Datum: the screw's axis at the underside of a router's head plate.

- The cap holds the bearing from which the vertical lead screw hangs.
- Bearing: 22 mm outside, 11 mm wide. Its upper 4.5 mm sits in a bore in the head plate, against a shoulder.
- The head plate is 10 mm thick and has two M6 threads, 28 mm in front of and behind the axis.
- A 17 mm collar turns with the screw, directly below the bearing.
- The moving slide comes up to 3 mm below the head plate. Its edge is 22.5 mm left of the axis, and it fills the space from 10 to 20 mm behind the axis.
- A stall pulls the bearing down with 622 N.
- One per machine, 100 a year.

6.5 mm of the bearing stands below the head plate. The cap's seat is 6.3 mm deep, so the cap bears on the outer ring and stays 0.2 mm off the plate. If it touched the plate first, a slightly narrow bearing would be loose.

The cap is milled from 6061-T6, 9 mm thick, with its seat bored in the same setting. A 19 mm hole clears the collar and leaves a ledge 2.7 mm thick under the outer ring. At 622 N its shear is 622 / (π × 22 × 2.7) = 3.3 MPa. Bending between the screws gives 311 × 21.5 / (24 × 9² / 6) = 21 MPa.

Because the cap stands off the plate, tightening the screws bends it more than a stall does. They get 2 N m and thread locker. That is 2 / (0.2 × 0.006) = 1670 N a screw, well above the 311 N that each carries in a stall, and bends the cap with 1670 × 21.5 / 324 = 111 MPa; 6061-T6 yields at about 276 MPa. The usual 10 N m for M6 would pull five times as hard and could bend the cap for good.

The outline is an oval of 72 × 46 mm. The slide's top passes beside the cap, and at 10 mm behind the axis the oval has narrowed enough to clear its edge by almost 2 mm. A rectangle of the same width would be hit.

The model, in CadQuery:

```python
"""Bearing cap, drawn upside down: z points down from its upper face, which lies 0.2 mm below the head plate, and x runs from front to rear."""

import math
import cadquery as cq

CLEAR = {3: 3.4, 4: 4.5, 5: 5.5, 6: 6.6, 8: 9.0}
PLATE = 10
Z_RAIL_L = 290
SPACER_L = 30
PULLEY_L = 27
PULLEY_GAP = 2
BEARING_D = 22
THRUST_W = 11
FLANGE_W = 46
FLANGE_EAR_R = 8
SHOULDER_D = 19
FLANGE_BOLTS = [(28, 0), (-28, 0)]
COLLAR_L = 6.5
BACK_Z0 = 302
BACK_Z1 = BACK_Z0 + Z_RAIL_L
Z_MOTOR_Z = BACK_Z1 + PLATE + SPACER_L
Z_PULLEY_Z = Z_MOTOR_Z - PULLEY_GAP
HEAD_SEAT = Z_PULLEY_Z - PULLEY_L - COLLAR_L - BACK_Z1  # the Z bearing's depth in the head plate
BEARING_CAP_T, CAP_PINCH = 9, 0.2  # the cap bears on the outer ring, even on the narrowest, and stays this far off the plate
CAP_SEAT = THRUST_W - HEAD_SEAT - CAP_PINCH


def oval():
    reach = FLANGE_BOLTS[0][0]
    lean = math.asin((FLANGE_W / 2 - FLANGE_EAR_R) / reach)
    (ex, ey), (mx, my) = [(x + r * math.sin(lean), r * math.cos(lean)) for x, r in ((reach, FLANGE_EAR_R), (0, FLANGE_W / 2))]
    return (
        cq.Workplane("XY")
        .moveTo(ex, -ey)
        .threePointArc((reach + FLANGE_EAR_R, 0), (ex, ey))
        .lineTo(mx, my)
        .threePointArc((0, FLANGE_W / 2), (-mx, my))
        .lineTo(-ex, ey)
        .threePointArc((-reach - FLANGE_EAR_R, 0), (-ex, -ey))
        .lineTo(-mx, -my)
        .threePointArc((0, -FLANGE_W / 2), (mx, -my))
        .close()
    )


cap = (
    oval()
    .extrude(BEARING_CAP_T)
    .faces("<Z")
    .workplane(origin=(0, 0, 0))
    .cboreHole(SHOULDER_D, BEARING_D, CAP_SEAT)
    .pushPoints(FLANGE_BOLTS)
    .hole(CLEAR[6])
)

result = cap
```
